- Datum: the axis of a vertical lifting screw. This part holds the screw's motor below it, in line.
- It seats on two milled ribs, whose faces lie 24 mm behind the axis, from 17 to 25.5 either side. M5 screws come through them from behind, 44 apart, and enter 11 mm.
- Room: two pads leave 52 mm between them, from 19 to 30 in front of the axis. Behind them the walls are 80 apart.
- Motor: 40 mm square flange, Ø30 pilot 2.5 high, two M4 screws on a Ø46 circle, on one diagonal. It weighs 0.7 kg.
- A Ø25 coupling starts 12.5 mm above the motor's flange.
- Torque: 0.32 N m, 0.8 N m at peak.
- Dry, indoors; 100 a year.

What matters here is that the motor's axis lies square and in line with the screw; the load is small. At peak, 0.8 N m over screws 44 mm apart is only 18 N. I mill it from 6061, with the pilot's seat and the back face held to each other.

It is 12 mm thick. That leaves 0.5 mm under the coupling, and 3.5 mm of metal above and below the M5 threads in its back. The Ø30 seat goes right through, so the motor's shaft passes freely. The two M4 threads also go through.

In plan it is 62 mm wide at the ribs and narrows toward the front. Where the pads begin, 19 mm ahead of the axis, it is 24.6 mm to either side, so it clears them by 1.4 mm.

The model, in CadQuery:

```python
"""Lift motor mount."""

import math
import cadquery as cq


def polar(radius, angle):
    return (radius * math.cos(math.radians(angle)), radius * math.sin(math.radians(angle)))


def circle_of(diameter, count, start=0):
    return [polar(diameter / 2, start + 360 * k / count) for k in range(count)]


def both(spots):
    """Spots on the right, and their mirror images on the left."""
    return [*spots, *((-x, *rest) for x, *rest in spots[::-1] if x)]


def about(middle, half):
    return (middle - half, middle + half)


PITCH = {2.5: 0.45, 3: 0.5, 4: 0.7, 5: 0.8, 6: 1, 8: 1.25}
LEAD_IN = 0.5
MAST_WEB = (153, 157)
RIB_Y = MAST_WEB[0] - 1
SCREW_Y = 128
LIFT_BLOCK_OUTLINE = both([(21, -31), (31, 2), (31, RIB_Y - SCREW_Y)])
LIFT_BLOCK_SCREW_X = about(0, 22)
MOTOR_MOUNT_Z = (501, 513)
LIFT_MOTOR_SCREWS = circle_of(46, 2, 45)


def tapped_hole(size, depth):
    """A blind threaded hole with its core drilling, going down along -y from the origin."""
    core, bottom = size - PITCH[size], depth + 2 * PITCH[size]
    return (
        cq.Workplane("XY")
        .polyline([
            (0, 0),
            (size / 2, 0),
            (size / 2, -depth),
            (core / 2, -depth),
            (core / 2, -bottom),
            (0, -bottom - 0.18 * core),
        ])
        .close()
        .revolve(360, (0, 0), (0, 1))
    )


def lift_block(height):
    """The body, with the two M5 threads in the back face that seats on the ribs."""
    block = cq.Workplane("XY").polyline(LIFT_BLOCK_OUTLINE).close().extrude(height).edges("|Z").fillet(1)
    for x in LIFT_BLOCK_SCREW_X:
        block = block.cut(tapped_hole(5, 12.5).translate((x, LIFT_BLOCK_OUTLINE[2][1], height / 2)))
    return block


height = MOTOR_MOUNT_Z[1] - MOTOR_MOUNT_Z[0]
mount = (
    lift_block(height)
    # pilot of a 40 mm servo flange
    .faces(">Z").workplane(origin=(0, 0, height)).hole(30)
    .faces("<Z").edges(cq.selectors.RadiusNthSelector(-1)).chamfer(LEAD_IN)
    .faces(">Z").workplane(origin=(0, 0, height)).pushPoints(LIFT_MOTOR_SCREWS).hole(4)
)

result = mount
```
